At the end of an extra-hard push, this pin on a pipette's piston knocks the used filter out of the nose, so that nobody has to touch it. It sits 4 mm deep in the lower end of the 4 mm piston, in a hole drilled to suit; with the piston at its normal lowest point the filter's top is 37 mm below that end, and the extra push brings it 2.5 mm nearer. The filter, 2.5 mm across, is wedged 3 mm deep in a taper that opens downward from 2.42 to 2.66 mm, and the passage above it narrows to 1.9 mm, through which the metered air must still flow. A jammed filter can put about 20 N on the pin, vapour from samples and steam at 121 °C reach it, and 60,000 are needed a year.

Buckling decides the thickness, as the pin stands 36.3 mm out of the piston. A 1.2 mm wire of stainless steel, held at one end only, carries π² x 193,000 x 0.102 / (4 x 36.3²) = 37 N. A 1 mm wire would carry 18 N, less than a jammed filter can ask. In the 1.9 mm passage, 1.2 mm leaves 0.35 mm all round for the air.

The length is 40.3 mm, 4 mm of it in the piston. In normal use the pin therefore stops 0.7 mm short of the filter. The extra 2.5 mm then moves the filter 1.8 mm. There the taper is 2.56 mm wide at the filter's top, more than its 2.5 mm, and it falls out.

A straight pin needs only cutting from wire, tumbling to take off the burrs, and passivating. I choose 316 for the vapour and steam; it can be laser-welded into the piston.

CAD program (FreeCAD, mm):

```python
"""Needle."""

import FreeCAD as App
import Part
from FreeCAD import Vector

STROKE = 16
BLOW_OUT = 2.5
SECOND_STOP = STROKE + BLOW_OUT
TIP_L = 51
CONE_SEAT = 7
CONE_Z = TIP_L - CONE_SEAT
PISTON_Z = 102.5
PIN_SEAT = 4
FILTER_L = 5
FILTER_PROUD = 2
FILTER_TOP_Z = CONE_Z - FILTER_PROUD + FILTER_L
NEEDLE_D, NEEDLE_GAP = 1.2, 0.7  # at the second stop the needle is this far from the filter
NEEDLE_Z = FILTER_TOP_Z + NEEDLE_GAP + SECOND_STOP
NEEDLE_L = PISTON_Z + PIN_SEAT - NEEDLE_Z
d = NEEDLE_D
length = NEEDLE_L

wire = Part.makeCylinder(d / 2, length)

result = wire
Part.show(result)
```
